Please design the replaceable cutting tip for a lever-lock lathe holder that roughs medium carbon steel unattended.

Take the datum where the lever hole's axis meets the shim. Two pocket walls, square to the shim and 80 degrees apart, each stand 6.35 mm from that axis. The working tip belongs 4.76 ±0.13 mm above the shim. The lever needs a 5.16 ±0.08 mm hole, straight for 3 mm or more, and pulls toward the walls with 2 kN. The holder tilts the tip down 6 degrees both ways.

The worst cut is 4 mm deep: 3.1 kN down and 1.4 kN of feed force, centred halfway along the engaged edge, at up to 900 °C. Shallow cuts of 1.5 mm must also give short chips. Shoulder fillets may not exceed 0.6 mm radius. Each piece must cut for 40 minutes, at about 15 a nose. Yearly need: 500,000.

Forty minutes takes three noses; one face has two, so both faces work and the flanks are upright. Tungsten carbide under a vapour-deposited nitride coat holds its edge at this heat. Pressing and sintering form the outline, hole and chip grooves together, so only the seats need grinding.

Those seats are eight islands a face, 0.1 mm above the cutting edge, which keeps spare edges off the shim and clear of the wheel. Narrow ribs carry the seat toward the corners, leaving the 3.1 kN only 1.55 mm outside it. A low dome ahead of each rib curls narrow chips; broad side pads turn wide ones.

The rake face falls at 19 degrees to overcome the holder's tilt. A 0.2 mm land and 0.05 mm edge rounding guard against chipping. Nose radius is 0.4 mm, inside the fillet limit. The hole runs straight for 3.46 mm between lead-ins, each ending in a 0.1 mm flat that spares the punch a feather edge.

The part in CadQuery (millimetres):

```python
"""Insert. The finished insert about its middle, so the shim and the brief's datum lie at Z = -2.43; as sintered, before grinding and honing, it would have stock on the seats and no hone."""

from math import cos, radians, sin, tan
import cadquery as cq

INSCRIBED = 12.7
THICKNESS = 4.76  # from a cutting edge to the opposite seat: it puts the tip at centre height
BORE = 5.16
NOSE_ANGLE = 80
NOSE_R = 0.4  # nose size 04, on all four corners
EDGE_DROP = 0.1  # under the seat beside it, so that the spare edges clear the shim
HONE = 0.05  # the edge is rounded against chipping
LAND = 0.2
RAKE = 19  # square to the edge, round the noses too; the valley where two rake faces meet is flatter
GROOVE_DEPTH = 0.3  # under the edge
VALLEY_R = 0.1  # where the cone of a nose's rake face ends and the valley begins
FLOOR_CORNER_R = 0.4
FLOOR_BLEND = 0.8
LEAD_IN = 0.3
LEAD_FLAT = 0.1
LEAD_BLEND = 0.3
WALL_SLOPE = 40
ISLAND_HEIGHT = 0.55  # its foot lies under the floor
ROOT_R = 0.15
NOSE_RIB = (4.35, 7.05, 0.8, 0.75)  # toward the 80 degree corners: from, to, width at each end
BLUNT_RIB = (4.1, 5.7, 1.15, 0.95)  # toward the 100 degree corners
RIB_CORNER_R = 0.2
TOE_R = 1.6  # a low dome ahead of each rib curls the chips of shallow cuts
TOE_AHEAD = 0.15
TOE_DROP = 0.08
PAD_CORNERS = ((4.75, 1.35), (4.25, 3.55), (1.95, 4.3))  # a side pad's outer corners; its ends point at the bore
PAD_HOLLOW_R = 3.85
PAD_CORNER_R = 0.4
SEAT_Z = (THICKNESS + EDGE_DROP) / 2
EDGE_Z = SEAT_Z - EDGE_DROP
FLOOR_Z = EDGE_Z - GROOVE_DEPTH
HALF_NOSE = radians(NOSE_ANGLE / 2)


def rounded_polygon(points, corner_r):
    """A closed outline through those points, with its corners rounded."""
    outline = cq.Wire.makePolygon([cq.Vector(*p) for p in points], close=True)
    return outline.fillet2D(corner_r, outline.Vertices())


def rhombus(inset=0.0, corner_r=NOSE_R):
    """The outline, that far inside the flanks, with the noses on the X axis."""
    across = INSCRIBED / 2 - inset
    x, y = across / sin(HALF_NOSE), across / cos(HALF_NOSE)
    return rounded_polygon([(x, 0), (0, y), (-x, 0), (0, -y)], corner_r)


def island(top, stock):
    """An island that slopes from under the groove's floor up to that top, and on through the grinding stock."""
    return (
        cq.Workplane(obj=top)
        .toPending()
        .offset2D(ISLAND_HEIGHT / tan(radians(WALL_SLOPE)))
        .extrude(ISLAND_HEIGHT + stock, taper=90 - WALL_SLOPE)
        .translate((0, 0, SEAT_Z - ISLAND_HEIGHT))
    )


def rib(start, end, start_width, end_width, stock):
    """A tapered rib along the X axis, with its domed toe."""
    top = rounded_polygon(
        [(start, -start_width / 2), (end, -end_width / 2), (end, end_width / 2), (start, start_width / 2)],
        RIB_CORNER_R,
    )
    toe = (
        cq.Workplane()
        .sphere(TOE_R, angle1=0)
        .rotate((0, 0, 0), (0, 0, 1), 180)
        .translate((end + TOE_AHEAD, 0, SEAT_Z - TOE_DROP - TOE_R))
    )
    return island(top, stock).union(toe)


def pad(stock):
    """A side pad, hollow toward the bore."""
    top = (
        cq.Sketch()
        .polygon([(0, 0), *PAD_CORNERS, (0, 0)])
        .circle(PAD_HOLLOW_R, mode="s")
        .reset()
        .vertices()
        .fillet(PAD_CORNER_R)
        .reset()
        .wires()
        .val()
    )
    return island(top, stock)


def add_blended(base, shape):
    """The base with that shape added, rounded along the edges where the two meet."""

    def on_both(edge):
        middle = cq.Vertex.makeVertex(*edge.positionAt(0.5).toTuple())
        return all(middle.distance(part.val()) < 1e-3 for part in (shape, base))

    return base.union(shape).edges().filter(on_both).fillet(ROOT_R)


stock = 0.0
hone = HONE

# Upper half, with its cutting edge
body = cq.Workplane(obj=rhombus()).toPending().extrude(EDGE_Z)
if hone:
    body = body.edges(">Z").fillet(hone)

# Chip groove: from the land, the rake face falls and blends into a flat floor
fall = tan(radians(RAKE))
sections = [
    rhombus(inset, corner_r).translate(cq.Vector(0, 0, EDGE_Z - (inset - LAND) * fall))
    for inset, corner_r in (
        (LAND, NOSE_R - LAND),
        (NOSE_R - VALLEY_R, VALLEY_R),
        (LAND + GROOVE_DEPTH / fall, FLOOR_CORNER_R),
    )
]
body = (
    body.cut(cq.Workplane(obj=cq.Solid.makeLoft(sections, True)))
    .faces(cq.selectors.NearestToPointSelector((0, 0, FLOOR_Z)))
    .edges()
    .fillet(FLOOR_BLEND)
)

# A pad along each side, blended into the groove
body = (
    add_blended(body, pad(stock))
    .intersect(cq.Workplane().box(INSCRIBED, INSCRIBED, THICKNESS, centered=False))
    .mirror("XZ", union=True)
    .mirror("YZ", union=True)
)

# A rib toward each corner
for shape, angle in ((rib(*NOSE_RIB, stock), 0), (rib(*BLUNT_RIB, stock), 90)):
    one = shape.rotate((0, 0, 0), (0, 0, 1), angle)
    other = shape.rotate((0, 0, 0), (0, 0, 1), angle + 180)
    body = add_blended(body, one.union(other))

# Lead-in, rounded at its mouth, and bore
lead_in = cq.Solid.makeCone(
    BORE / 2 + LEAD_FLAT, BORE / 2 + LEAD_FLAT + LEAD_IN, LEAD_IN, cq.Vector(0, 0, FLOOR_Z - LEAD_IN)
)
body = (
    body.cut(cq.Workplane(obj=lead_in))
    .edges(cq.selectors.NearestToPointSelector((0, 0, FLOOR_Z)))
    .fillet(LEAD_BLEND)
    .cut(cq.Workplane().circle(BORE / 2).extrude(EDGE_Z))
)

result = body.mirror("XY", union=True)  # the underside repeats the top
```
